A floor robot's rear wall has an opening that must be closed flush by a panel framing its charging contacts and infrared beacon. Heights are from the floor, other distances from the robot's centre. The wall is 2.2 mm thick, with an outer radius falling from 163.7 mm at height 54.3 to 163.4 at 79.8. The opening is 125.6 mm wide, from 54.3 to 79.6 high, with 2 mm corners. One dark moulding is glued on from inside, and its three raised pads, 13.5 mm high and centred at 70.5, must show: 32 mm wide with 2 mm corners in the middle, and 29 mm wide with 2.8 mm corners at 34.5 mm to each side. Two bosses with 1.75 mm pilots for 2.2 mm thread-forming screws hang from the roof, 147 mm back and 54 mm to each side, their lower faces at 74. The dock's contacts press lightly. We need 50,000 a year, in the same visible finish as the wall.

The panel has to disappear into a curved, drafted wall, so it copies that wall's radius and 2.2 mm thickness. It is moulded in ABS. A gap of 0.35 mm at the sides and foot, and 0.2 mm at the top, lets it in; the seam is 0.15 mm narrower at the top.

The three openings are 0.15 mm larger all round than the pads they frame. That leaves bridges of 3.7 mm between them, enough to glue the dark moulding behind.

The tool opens front to back, along the openings. An upright screw hole would need a slide, so each of the two ears has a 2.6 mm slot that runs out at its inner end, and the core forms it directly. The ears are 8 mm wide and 1.2 mm thick at the screws, and their tops meet the bosses at 74 mm. The finish sets their thickness: where they join the visible wall they are 1.3 mm thick, about 60% of it, which is the limit if they are to leave no sink marks outside. Ears of 2 mm would be 2.1 mm thick there, about 95%, and would show. The panel goes in from outside the shell, and the screws follow from below.

The part in CadQuery (millimetres):

```python
"""Contact panel."""

import math
import cadquery as cq

WALL = 2.2  # the robot's wall and this panel
THIN = 1.2  # the ears, at their screws; thicker ones would leave sink marks outside
DRAFT = 0.6
FAR = 250  # beyond the robot
SIDES = (1, -1)  # left, right
SMALL_CLEAR = 2.6
SHELL_R, SHELL_FOOT, DECK = 164, 24, 82
CEILING = DECK - WALL
PANEL_HALF, PANEL_FOOT = 62.8, 54.3
PANEL_SCREWS, PANEL_EAR = [(-147, s * 54) for s in SIDES], 72.8  # the ears' undersides
BEZEL_Z, BEZEL_H, BEACON_W, BEZEL_Y, BEZEL_W = 70.5, 13.5, 32, 34.5, 29
SEAM = 0.35


def lean(height):
    """How far the draft moves a wall over this height."""
    return height * math.tan(math.radians(DRAFT))


def shell_r(z):
    return SHELL_R - lean(z - SHELL_FOOT)


def pad(centre, w, h, r):
    return cq.Workplane("YZ").center(*centre).rect(w, h).extrude(-FAR).edges("|X").fillet(r)


def band(radius, inner, outer, z0, z1):
    """A ring that follows a drafted wall: from inner to outer, counted from radius(z)."""
    return (
        cq.Workplane("XZ")
        .polyline([(radius(z0) + inner, z0), (radius(z0) + outer, z0), (radius(z1) + outer, z1), (radius(z1) + inner, z1)])
        .close()
        .revolve(360, (0, 0, 0), (0, 1, 0))
    )


def rear_openings(grow=0):
    """Beacon window in the middle, a contact bezel on each side."""
    openings = cq.Workplane("YZ")
    for y, w, r in ((0, BEACON_W, 2), (BEZEL_Y, BEZEL_W, 2.8), (-BEZEL_Y, BEZEL_W, 2.8)):
        openings = openings.add(pad((y, BEZEL_Z), w + 2 * grow, BEZEL_H + 2 * grow, r + grow))
    return openings.combine()


panel = band(shell_r, -WALL, 0, PANEL_FOOT, CEILING)

for x, y in PANEL_SCREWS:  # slotted ears
    ear = (
        cq.Workplane("YZ", origin=(x - 9, y, PANEL_EAR + THIN / 2))
        .rect(8, THIN + 2 * lean(9))
        .extrude(13, taper=DRAFT)
        .intersect(band(shell_r, -20, -1, PANEL_FOOT, CEILING))
    )
    slot = (
        cq.Workplane("XY", origin=(x + 4, y, PANEL_EAR - 1))
        .slot2D(8 + SMALL_CLEAR, SMALL_CLEAR)
        .extrude(THIN + 2)
    )
    panel = panel.union(ear).cut(slot)

z0, z1 = PANEL_FOOT + SEAM, CEILING - 0.4
panel = panel.intersect(pad((0, (z0 + z1) / 2), 2 * (PANEL_HALF - SEAM), z1 - z0, 2 - SEAM))
panel = panel.cut(rear_openings(0.15))

result = panel
```
